A drone's clockwise propellers, seen from above, need folding blades. There are two such propellers on each aircraft with two blades each, so 240 blades a year.

Each propeller is 533 mm in diameter. It must lift 22 N at about 3,000 rpm for most of its life, and 45 N at 4,400 rpm for seconds. The blade swings on a 7 mm shoulder screw, 22 mm from the rotor's axis. Nylon washers above and below leave 6 mm for its root. When it spins, the blade finds its own straight position. For packing it folds by 80° either way, so the root must be able to turn between its washers.

Blades are replaced in pairs in the field, so they must match in shape and mass. They meet rain, sun and the odd twig.

Matching blades call for a mould: the twist and mass repeat, which hand-laid blades wouldn't promise. Glass-filled nylon, PA6-GF30, is stiff enough and takes knocks.

The pitch is 254 mm. The twist eases in from the flat root and follows the full helix from 90 mm outward. Seen from above, the blade is widest, 52 mm, at 55 mm from the pivot, and narrows to 10 mm at the tip. Thickness falls from 5.6 to 1.3 mm. Both edges keep a 1 mm land, so the mould fills and the edge doesn't chip.

The root is 22 mm wide and 6 mm thick, rounded to turn, with a 7.2 mm hole. I estimate the pull at full speed at 710 N. Over (22 − 7.2) × 6 = 89 mm² that is 8 MPa on average, before bending and the hole's own rise.

The blade rises 2° outward, so this pull works against the lift's bending at the root. Shallow pockets in both faces of the neck leave a 4 mm web, against sink marks.

The part in CadQuery (millimetres):

```python
"""Blade CW. The origin is on the pivot, halfway through the root's thickness; x runs outward and z up, and the rotor's axis is at x = -22."""

import math
import cadquery as cq

PROP_D, PROP_PITCH, PIVOT_R, PIVOT_D = 533, 254, 22, 7
BLADE_ROOT_T = 6
BLADE_ROOT_W = 22
BLADE_CONE = 2  # the blades rise outward, so that their 710 N of pull takes most of their lift's bending off the root: 41 MPa at the hole's edge, 21 in the hover
BLADE_CORE, BLADE_WEB = (8.5, 15, 11), 4  # the neck is cored from both faces, against sinks
BLADE_CAMBER, BLADE_LAND = 0.04, 1  # the land is the thickness left at both edges
BLADE_ROWS = [(9, 9.5, -9.5, 0, 0, 5.6), (20, 13, -18, 2.5, 0.3, 5), (35, 17, -29, 6, 0.7, 4.4), (55, 19, -33, 7, 0.92, 4), (90, 17, -29, 6, 1, 3.4), (130, 14, -23, 4, 1, 2.8),
              (170, 11, -18, 2, 1, 2.3), (205, 8, -15, 0, 1, 1.9), (230, 4, -13, -1.5, 1, 1.6), (PROP_D / 2 - PIVOT_R, -2, -12, -3, 1, 1.3)]
SIDES = (1, -1)  # upper face, lower face


def rounded(z, x0, x1, width, radius):
    outline = cq.Sketch().rect(x1 - x0, width).vertices().fillet(radius).reset()
    return cq.Workplane("XY", origin=((x0 + x1) / 2, 0, z)).placeSketch(outline)


def blade_section(row, hand):
    """A cambered aerofoil, set to the propeller's helix."""
    x, lead, trail, high, share, thick = row
    drop = (lead - trail) * math.tan(share * math.atan(PROP_PITCH / (2 * math.pi * (x + PIVOT_R))))
    camber = BLADE_CAMBER * (lead - trail) * share
    high += (x - BLADE_ROWS[0][0]) * math.tan(math.radians(BLADE_CONE))
    fullness = ((0, 0), (0.04, 0.45), (0.14, 0.86), (0.32, 1), (0.55, 0.86), (0.78, 0.54), (0.93, 0.22), (1, 0))
    back, face = ([(hand * (lead + s * (trail - lead)), high - s * drop + 4 * camber * s * (1 - s) + side * (BLADE_LAND + f * (thick - BLADE_LAND)) / 2) for s, f in fullness[::side]] for side in SIDES)
    return cq.Workplane("YZ", origin=(x, 0, 0)).spline(back).lineTo(*face[0]).spline(face).close().val()


def blade_root():
    return (
        cq.Workplane("XY", origin=(3, 0, 0))
        .box(BLADE_ROOT_W + 6, BLADE_ROOT_W, BLADE_ROOT_T)
        .edges("|Z")
        .fillet(BLADE_ROOT_W / 2 - 2)
    )


hand = -1

pivot = cq.Workplane("XY").circle((PIVOT_D + 0.2) / 2).extrude(BLADE_ROOT_T, both=True)
core = rounded(BLADE_WEB / 2, *BLADE_CORE, 1.5).extrude(BLADE_WEB, taper=-10)

blade = (
    cq.Workplane(obj=cq.Solid.makeLoft([blade_section(row, hand) for row in BLADE_ROWS]))
    .union(blade_root())
    .cut(pivot)
    .cut(core)
    .cut(core.mirror("XY"))
)

result = blade
```
